Design the worm for a 100-tooth bronze wheel. Distances are along the worm's axis from the point over the wheel's centre; the motor is on the minus side.

- Wheel: axis 30 mm away, pitch radius 25.03, axial pitch 1.573, 20° flanks, right-hand, one start, tooth gaps 0.74 at the pitch line. Leave 0.12 backlash. Throat radius 25.5, rim radius 26.3.
- Motor: face at −62.5 with a 2.5 high spigot; shaft 11 x 23 with a 4 mm key, 12.8 across the keyway.
- Bearings: bore 20 from −40 to −33; bore 12 from 23 to 33, held both ways, 0.2 shim behind.
- Seal: 20 mm, from −57.5 to −50.5.
- End cap at 38.8.

It enters from the motor side 4 mm above its place, over the fitted wheel. It runs at 1,400 rpm in oil with 600 N thrust either way and 0.375 Nm. Our shop cannot grind threads. 30,000 a year.

A hard, smooth thread without thread grinding points to nitriding, which needs no quench that could bend the part. I turn the worm from 31CrMoV9 bar, nitride it, polish the flanks and grind the seats.

The pitch radius is 30 − 25.03 = 4.97 mm. The thread is thinned to 0.62 mm at the pitch line for the backlash. At its 8.7 mm root, bending is about 5.3 Nm / 64 mm³ = 83 MPa.

The front is a 20 mm quill bored 11.03 mm for the motor shaft. Its nose is at −59.5, 0.5 mm clear of the spigot. A wider groove at the keyway's end gives the slotting tool room for chips.

The shanks beside the thread are 16 mm: lifted 4 mm, their underside is 26 mm from the wheel's axis and clears the throat. A 22 mm shoulder backs the front bearing. The rear one sits between a shoulder and a groove for a 12 mm retaining ring.

The part in build123d (millimetres):

```python
"""Worm."""

from math import cos, pi, radians, tan
from build123d import *

CORE_DRAFT = 2
CENTRES = 30
MODULE, TEETH, PRESSURE_ANGLE, LEAD_ANGLE, BACKLASH = 0.5, 100, 20, 2.9, 0.12
TOOTH_GAIN = 0.05  # the bronze teeth are thickened at the cost of the steel thread
PITCH = pi * MODULE / cos(radians(LEAD_ANGLE))
WHEEL_R = TEETH * PITCH / (2 * pi)
WORM_R = CENTRES - WHEEL_R
DEDENDUM = 1.25 * MODULE
ROOT_GAP = PITCH / 2 + TOOTH_GAIN + BACKLASH - 2 * DEDENDUM * tan(radians(PRESSURE_ANGLE))
FRONT_BEARING = (20, 32, 7)
REAR_BEARING = (12, 32, 10)
QUILL_R = FRONT_BEARING[0] / 2
TAIL_R = REAR_BEARING[0] / 2
SHAFT_RING_T, SHAFT_GROOVE_R, SHAFT_GROOVE_W = 1, 5.75, 1.1  # DIN 471, 12 x 1
RING_PLAY = 0.02  # between a ring and the flank that it bears on
SHAFT_SHIM = (12, 18, 0.2)
TIGHT, PLAY = 0.005, 0.015  # on the radius: k6 journals; the bore that takes the motor shaft
TRACK_STEP = 0.04  # on the radius: seal tracks lie within h11 below the journals, so that the bearings pass clear of them
EDGE = 0.5
REAR_SHOULDER = 23
MOTOR_FACE = -62.5
WORM_NOSE = MOTOR_FACE + 3  # clears the 2.5 high spigot of an IEC 63 B14 motor
NOSE_R = 9.2
NOSE_TAPER = 2
INPUT_BORE, INPUT_KEY, INPUT_KEY_TOP = 11, 4, 7.3  # IEC 63 shaft, DIN 6885 key
CHIP_Y, CHIP_W, CHIP_R, PILOT, PILOT_END = -39, 3, 7.7, 10.5, -35
FRONT_SHOULDER, SHOULDER_R, SHOULDER_W, CONE_L, SHANK_R = -33, 11, 3, 7, 8
THREAD_HALF, RELIEF_W, RELIEF_R, RELIEF_RAMP = 9, 3.5, 4.25, 6
TRACK_END, WORM_TAIL = -41, 36.5
THREAD_TURNS = int(THREAD_HALF / PITCH) + 2  # each way from the middle
RING_Y = REAR_SHOULDER + REAR_BEARING[2]
SHAFT_GROOVE_Y = RING_Y + SHAFT_SHIM[2] + SHAFT_RING_T + RING_PLAY - SHAFT_GROOVE_W


def lean(length, angle=CORE_DRAFT):
    return length * tan(radians(angle))


def drill_point(d):
    return lean(d / 2, 20)


def turned(profile, plane=Plane.XY):
    """A profile of (radius, height) revolved about the plane's normal; a third number rounds that corner."""
    with BuildPart() as body:
        with BuildSketch(Plane.XZ) as section:
            Polygon(*[point[:2] for point in profile], align=None)
            for r, z, *corner in profile:
                if corner:
                    fillet(section.vertices().sort_by_distance((r, z, 0))[0], *corner)
        revolve(axis=Axis.Z)
    return plane * body.part


def worm_outline(stock=0):
    """The worm's turned outside from nose to tail, with stock on the seal track and both journals."""
    track, quill, tail = QUILL_R - TRACK_STEP + stock, QUILL_R + TIGHT + stock, TAIL_R + TIGHT + stock
    tip, neck = WORM_R + MODULE, THREAD_HALF + RELIEF_W
    waist = [(SHANK_R, -neck - RELIEF_RAMP), (RELIEF_R, -neck), (RELIEF_R, -THREAD_HALF), (tip, lean(tip - RELIEF_R, 60) - THREAD_HALF)]
    return [(NOSE_R, WORM_NOSE), (track, WORM_NOSE + NOSE_TAPER), (track, TRACK_END), (quill, TRACK_END + EDGE), (quill, FRONT_SHOULDER),
            (SHOULDER_R, FRONT_SHOULDER), (SHOULDER_R, FRONT_SHOULDER + SHOULDER_W), (SHANK_R, FRONT_SHOULDER + SHOULDER_W + CONE_L),
            *waist, *[(r, -z) for r, z in waist[::-1]],
            (SHANK_R, REAR_SHOULDER), (tail, REAR_SHOULDER), (tail, WORM_TAIL - EDGE), (tail - EDGE, WORM_TAIL)]


bore, root, depth = INPUT_BORE / 2 + PLAY, WORM_R - DEDENDUM, 2.5 * MODULE
with BuildPart() as groove:  # one turn of the right-hand thread
    with BuildLine():
        Helix(PITCH, PITCH, WORM_R)
    with BuildSketch(Plane.XZ):
        half = ROOT_GAP / 2 + lean(depth, PRESSURE_ANGLE)
        Polygon((root, -ROOT_GAP / 2), (root + depth, -half), (root + depth, half), (root, ROOT_GAP / 2), align=None)
    sweep(is_frenet=True)
with BuildPart() as worm:
    add(turned([*worm_outline(), (0, WORM_TAIL), (0, PILOT_END + drill_point(PILOT)),
                (PILOT / 2, PILOT_END), (PILOT / 2, CHIP_Y + CHIP_W), (CHIP_R, CHIP_Y + CHIP_W), (CHIP_R, CHIP_Y), (bore, CHIP_Y),
                (bore, WORM_NOSE + EDGE), (bore + EDGE, WORM_NOSE)]))
    with BuildSketch(Plane.XY.offset(SHAFT_GROOVE_Y)):
        Circle(SHANK_R)
        Circle(SHAFT_GROOVE_R, mode=Mode.SUBTRACT)
    extrude(amount=SHAFT_GROOVE_W, mode=Mode.SUBTRACT)
    with BuildSketch(Plane.XY.offset(WORM_NOSE)):
        Rectangle(INPUT_KEY_TOP, INPUT_KEY, align=(Align.MIN, Align.CENTER))
    extrude(amount=CHIP_Y - WORM_NOSE, mode=Mode.SUBTRACT)
    for turn in range(-THREAD_TURNS, THREAD_TURNS):
        with Locations((0, 0, turn * PITCH)):
            add(groove.part, mode=Mode.SUBTRACT)

result = worm.part
```
